Two parallel trailing arms carry the driven rear axle of a 500 kg research vehicle, and need a link that keeps them from racking sideways. The arms are steel tubes 30 mm square, with 210 mm between their inner faces, and they pivot in rubber bushes at the front. Measured back from the pivot line, the space from 34 to 99 mm is free at the height of the arms; behind it is the gearbox. In a bend the axle, 202 mm behind the pivots, pushes sideways with 490 N. Stones and splash reach the part. Five a year.

The link is welded between the arms, so it can be a plain length of square tube, sawn to 210 mm with square ends. I choose 30 × 30 × 2.5 mm: it is as high as the arms and doesn't hang below them, and it fits the 65 mm of free space with room for the welding torch.

For strength I assume the worst, that the axle gives no help and the link takes all the racking. Each arm then brings 245 N × 202 mm = 49 N m into its end. With a section modulus of 2,230 mm³ the stress is 22 MPa, so S235 is ample. There are no holes or mitres; the tube is coated together with the welded swing arm.

The model, in build123d:

```python
"""Rear tie."""

from functools import cache
from build123d import *

TUBE, TUBE_WALL, TUBE_INNER_R = 30, 2.5, 0.5
RAIL_Y = 120
CUT = Mode.SUBTRACT


def outline(*corners):
    """A flat face through (x, y) or (x, y, corner radius)."""
    face = Face(Wire.make_polygon([c[:2] for c in corners]))
    for corner in corners:
        if len(corner) > 2:
            face = face.fillet_2d(corner[2], [face.vertices().sort_by_distance(corner[:2])[0]])
    return face


def panel(x0, x1, y0, y1, r=0):
    return outline(*[(x, y, r) if r else (x, y) for x, y in ((x0, y0), (x1, y0), (x1, y1), (x0, y1))])


def slab(plane, face, height, mode=Mode.ADD):
    extrude(plane * face, height, dir=plane.z_dir, mode=mode)


def square_tube(length, w=TUBE, h=TUBE, wall=TUBE_WALL):
    """Along x, about the origin."""
    end = Plane.YZ.offset(-length / 2)
    slab(end, panel(-w / 2, w / 2, -h / 2, h / 2, TUBE_INNER_R + wall), length)
    slab(end, panel(wall - w / 2, w / 2 - wall, wall - h / 2, h / 2 - wall, TUBE_INNER_R), length, CUT)


@cache
def make_plain_tube(length):
    with BuildPart() as tube:
        square_tube(length)
    return tube.part


result = make_plain_tube(2 * RAIL_Y - TUBE)
```
